Two of these go into every robot vacuum, one per drive wheel, so 400,000 a year. It is the first reduction after the motor: a wheel and the next pinion in one piece, free on a fixed 2 mm steel pin.

Heights are from the gear case's inner floor; the cover's face is at 10.2 mm.

- Motor pinion: module 0.6, 11 teeth, shift +0.3, 16.5 mm away, at 0.3 to 4.8 mm. Ratio 4 to 1.
- Driven wheel: module 0.7, 46 teeth, shift -0.3, 20.3 mm away on the other side, at 5.4 to 9.8 mm. Ratio 46 to 12.
- Below 5.4 mm, the driven wheel's shaft carries a pinion of 5.84 mm tip radius; stay clear of it.

Pressure angle 20 degrees. It turns at 1,175 rpm and passes 0.02 N·m, 0.06 at peak. Greased once, for life.

Acetal runs on steel with one greasing, and moulding makes wheel and pinion in one shot, always in line.

The ratios give 44 teeth of module 0.6 and 12 of module 0.7. I shift the wheel by -0.3 and the pinion by +0.3. That keeps the given centres and thickens the small pinion's roots. The wheel's tip radius is 13.6, which leaves 0.8 mm to the neighbouring pinion.

At peak the pinion's tooth takes 0.061 / 0.0042 = 14.5 N. Over 4.4 mm of contact that is about 16 MPa, easy for acetal.

The wheel is 4.3 mm wide and the pinion 5.1. A 1.8 mm web joins rim to hub, so no section is thick enough to sink and pull the teeth out of round.

The hub is 10 mm long between faces 10.2 apart, leaving 0.2 mm of end play. The bore tapers from 2.29 to 2.08 mm for the core pin, and the pinion end does the guiding.

The model, in FreeCAD:

```python
"""First gear, wheel end down. z = 0 lies 1.6 mm below the gear case's inner floor, so take 1.6 off each z to get the brief's heights."""

import math
import FreeCAD as App
import Part
from FreeCAD import Vector

DRAFT = 0.6
WHEEL_STAGES = [(0.6, 11, 44), (0.7, 12, 46), (0.8, 12, 46)]  # module, pinion, wheel: 58.8 to 1
SHIFT, BACKLASH = 0.3, 0.07  # of every gear: profile shift, and what comes off each tooth


def sin(a):
    return math.sin(math.radians(a))


def cos(a):
    return math.cos(math.radians(a))


def tan(a):
    return math.tan(math.radians(a))


def polar(r, a):
    return Vector(r * cos(a), r * sin(a), 0)


def contour(start, *steps):
    """A closed outline: a step is a point, or a pair of points for an arc through the first to the second."""
    edges, at = [], start
    for step in (*steps, start):
        if isinstance(step, tuple):
            edges.append(Part.Arc(at, *step).toShape())
            at = step[1]
        elif at.distanceToPoint(step) > 1e-6:
            edges.append(Part.LineSegment(at, step).toShape())
            at = step
    return Part.Face(Part.Wire(edges))


def gear(module, teeth, shift):
    """Involute teeth of 20 degrees, the first along +x."""
    pitch = module * teeth / 2
    base, tip, root = pitch * cos(20), pitch + module * (1 + shift), pitch - module * (1.25 - shift)

    def half(r):
        a = math.acos(min(base / r, 1))
        return math.degrees((module * (math.pi / 2 + 2 * shift * tan(20)) - BACKLASH) / 2 / pitch + tan(20) - math.radians(20) - math.tan(a) + a)

    foot, steps = base if base > root + 0.1 else root, []
    middle = (foot + tip) / 2
    for k in range(teeth):
        at = lambda r, side: polar(r, 360 * k / teeth + side * half(r))
        steps += [at(root, -1), at(foot, -1), (at(middle, -1), at(tip, -1)), at(tip, 1), (at(middle, 1), at(foot, 1)), at(root, 1)]
    return contour(*steps)


def prism(sketch, z0, z1):
    return sketch.translated(Vector(0, 0, z0)).extrude(Vector(0, 0, z1 - z0))


def lead_in(d, mouth, lead):
    """Chamfers the mouth of a hole of d that runs upward."""
    return Part.makeCone(d / 2 + lead, d / 2 - 0.2, lead + 0.2, Vector(0, 0, mouth))


def gear_rim(stage, z0, z1, web):
    """A wheel's teeth on a plain ring, closed by a web from web to z1."""
    module, _, teeth = stage
    r = module * (teeth - 7.5) / 2
    return prism(gear(module, teeth, -SHIFT), z0, z1).cut(Part.makeCylinder(r, web - z0, Vector(0, 0, z0)))


def cluster(wheel, pinion, start, joint, end, proud=0.3):
    """A wheel from start to joint with the next stage's pinion from there to end, on a 2 mm pin; its hub stands proud of the wheel by so much."""
    first, last, web = start - proud, end + 0.3, joint - 1.8
    rim = gear_rim(wheel, start, joint, web)
    teeth = prism(gear(pinion[0], pinion[1], SHIFT), joint, end)
    hub = Part.makeCone(2.2, 2.4, web - first, Vector(0, 0, first))
    boss = Part.makeCylinder(2.2, last - end, Vector(0, 0, end))
    body = rim.multiFuse([teeth, hub, boss]).removeSplitter()

    wide = 2.08 + 2 * (last - first) * tan(DRAFT)
    bore = Part.makeCone(wide / 2, 2.08 / 2, last - first, Vector(0, 0, first))
    return body.cut(bore).cut(lead_in(wide, first, 0.3)).removeSplitter()


result = cluster(*WHEEL_STAGES[:2], 2.0, 6.3, 11.4)
Part.show(result)
```
